Shielding gas leaves a robot's welding torch through this part, which surrounds the contact tip. z = 0 is its rear end.

- It fits an insulating bush with an M18 × 1 outside thread, 12 mm long from z = 0. The bush's rim behind it is 21 mm across.
- Inside stands a gas diffuser, 12 mm across at most, with outlets at z = 18.
- The contact tip follows from z = 40, 8 mm across, narrowing to 5 mm at its end at z = 71. The tip's end should lie just inside the mouth.
- About 15 litres of argon mixture a minute must leave in a calm stream.
- It faces a 300 A arc, and spatter must come off easily.
- It is taken off by hand to change the tip.
- The torch has to reach into corners.
- 1,500 a year with new robots.

Beside the arc the part must lead heat away quickly, so it is turned from copper bar. Nickel plating gives spatter less to stick to.

It is 73 mm long, which leaves the tip 2 mm inside. The 22 mm outside is just wider than the bush, and tapers from z = 40 to 16 mm at the mouth to reach into corners.

Inside, the M18 × 1 thread runs 15 mm deep, 3 mm more than the bush needs, so the nozzle always seats on the rim. A 17 mm bore gives the gas room to spread round the diffuser, then narrows to 13.5 mm. Round the 5 mm tip that leaves 123 mm², so 15 l/min flows out at about 2 m/s, slow enough to stay calm. The last 17 mm are straight, which guides the stream.

The model, in OpenSCAD:

```openscad
// Nozzle.

$fn = 96;

NOZZLE_L = 73;
NOZZLE_D = 21;
NOZZLE_MOUTH = 13.5;
BUSH_D = 18;
NOZZLE_THREAD = 15;
FINE_PITCH = 1;

chamfer = 0.3;

module nozzle_section(thread_d = BUSH_D) {
    room = BUSH_D - FINE_PITCH;
    outer = NOZZLE_D + 1;
    polygon([
        [thread_d / 2, 0],
        [outer / 2 - chamfer, 0],
        [outer / 2, chamfer],
        [outer / 2, 40],
        [(NOZZLE_D - 5) / 2, NOZZLE_L],
        [NOZZLE_MOUTH / 2, NOZZLE_L],
        [NOZZLE_MOUTH / 2, 56],
        [room / 2, 50],
        [room / 2, NOZZLE_THREAD],
        [thread_d / 2, NOZZLE_THREAD]
    ]);
}

// Screws on its insulating bush, and comes off by hand to change the tip; z = 0 is its rear end.
module nozzle() {
    rotate_extrude() nozzle_section();
}

nozzle();
```
